- Carries a small cable trolley along the lower flange of an I-beam; four wheels to a trolley, 800 a year.
- Datum: x from the beam's middle, z up from its underside.
- Flange: edge at x = 34, varying by 0.75. Its top slopes down outward at 1 in 6 and is 6.6 high at x = 24.2.
- Axle: a fixed steel pin, 12.05 in diameter, at z = 31.6. Its 18 mm head ends at x = 14, and the trolley's side plate starts at x = 43. The wheel turns between the two.
- A cross tube passes below the axle, its top at z = -1.
- Load: trolley and cables weigh about 30 N, which may rest on two wheels. Speed is up to 0.47 m/s.
- The wheel must also keep the trolley centred on the beam.
- Methane and coal dust: no static charge, and no regular greasing.

At 15 N a wheel, a ball bearing would be wasted. An antistatic acetal wheel can run dry on the steel pin: 15 N over 12 × 28 mm is 0.04 N/mm². It is turned from bar, as every surface is round.

The axle's height sets a mean tread radius of 25 mm. The tread is coned 1 in 6, from 46.7 to 52.3 mm in diameter, so it bears along a line on the sloping flange and not on one edge. A rim 62 mm across and 4 mm thick runs 1 mm outside the beam's edge, which clears the 0.75 mm of variation and still guides. Its lowest point is 0.6 mm above the beam's underside, clear of the cross tube.

A 22 mm boss reaches toward the side plate, so only a small ring rubs there. The wheel is 28.6 mm long in a gap of 29, and the 12.2 mm bore leaves 0.15 mm on the pin.

The model, in CadQuery:

```python
"""Trolley wheel. Coned to the rail's slope; its flange runs beside the rail's edge.

Here z runs outward along the axle, from the wheel's inner end at the brief's x = 14.2.
"""

import cadquery as cq

RAIL_W = 68
RAIL_SLOPE = 1 / 6
TROLLEY_X = 43
TROLLEY_WHEEL_R, TROLLEY_WHEEL_X, TROLLEY_WHEEL_W, TROLLEY_FLANGE, TROLLEY_FLOAT = 25, 14, 20, (62, 4), 0.2
TROLLEY_PLAY = 1  # beside the rail, whose width varies by 0.75 a side


def half_section(*steps):
    """A section to revolve about z, through (diameter, z)."""
    return cq.Workplane("XZ").polyline([(d / 2, z) for d, z in steps]).close()


TROLLEY_HUB_L = TROLLEY_X - TROLLEY_WHEEL_X
TROLLEY_TREAD_L = RAIL_W / 2 + TROLLEY_PLAY - TROLLEY_WHEEL_X - TROLLEY_FLOAT

d, taper, length, (flange, t), w = 2 * TROLLEY_WHEEL_R, TROLLEY_WHEEL_W * RAIL_SLOPE, TROLLEY_HUB_L - 2 * TROLLEY_FLOAT, TROLLEY_FLANGE, TROLLEY_TREAD_L

result = half_section(
    (13.2, 0),
    (d - taper, 0),
    (d + taper - 1, TROLLEY_WHEEL_W - 3),
    (d + taper - 1, w),
    (flange, w),
    (flange, w + t),
    (22, w + t),
    (22, length),
    (12.2, length),
    (12.2, 0.5),
).revolve(360, (0, 0, 0), (0, 1, 0))
```
